Below the hatch of a robotic parcel locker, six tray levels at 40 mm pitch fill the foot of a rack column, and this part is one side of them. The column is 470 mm wide between the side faces of its posts; on each side stand two posts, 40 mm deep with 550 mm between them, and a wall sheet begins 85 mm above the top level. A tray is 462 mm wide over its rims and 430 mm below them, weighs up to 22 kg full, and has feet 2 mm deep that begin 265.5 mm either side of its middle and must drop past the ends of its support to keep it in place; 300 of these sides are needed a year.

Six separate brackets would each need aligning, so all six supports come from one sheet. It is DC01, 0.91 mm thick and 600 x 280 mm, and laps each post by 25 mm for welding. A turret press forms the lips out of it, in pairs.

Each lip is 528 mm long, which lets the tray's feet drop past its ends with 1.5 mm to spare. It stands out 11 mm. Between two such sheets the tray has 6.2 mm of side play, so with the tray pushed right over, 4.8 mm of lip still carries the far rim.

Half a full tray is 108 N. At the lip's tip that gives 108 × 11 / (528 × 0.91² / 6) = 16 MPa at the fold, so thin sheet is enough. Powder coating follows after welding.

The part in CadQuery (millimetres):

```python
"""Low ladder, lying on its back about the sheet's middle: y is up in the rack, and the lips stand out along z."""

import cadquery as cq

LEVEL_PITCH = 40
LADDER_T, LADDER_W, LIP_H, LIP_L = 0.91, 600, 11, 528
LOW_LEVELS = 6
levels = LOW_LEVELS

opening = LIP_H + LADDER_T / 2
pairs = [(i - (levels // 2 - 1) / 2) * 2 * LEVEL_PITCH for i in range(levels // 2)]
openings = [(0, y + side * (LEVEL_PITCH + opening) / 2) for y in pairs for side in (-1, 1)]

sheet = (
    cq.Workplane("XY")
    .rect(LADDER_W, (levels + 1) * LEVEL_PITCH)
    .pushPoints(openings)
    .rect(LIP_L, opening)
    .extrude(LADDER_T)
)
lips = (
    cq.Workplane("XY")
    .rarray(1, LEVEL_PITCH, 1, levels)
    .rect(LIP_L, LADDER_T)
    .extrude(LADDER_T + LIP_H)
)

result = sheet.union(lips)
```
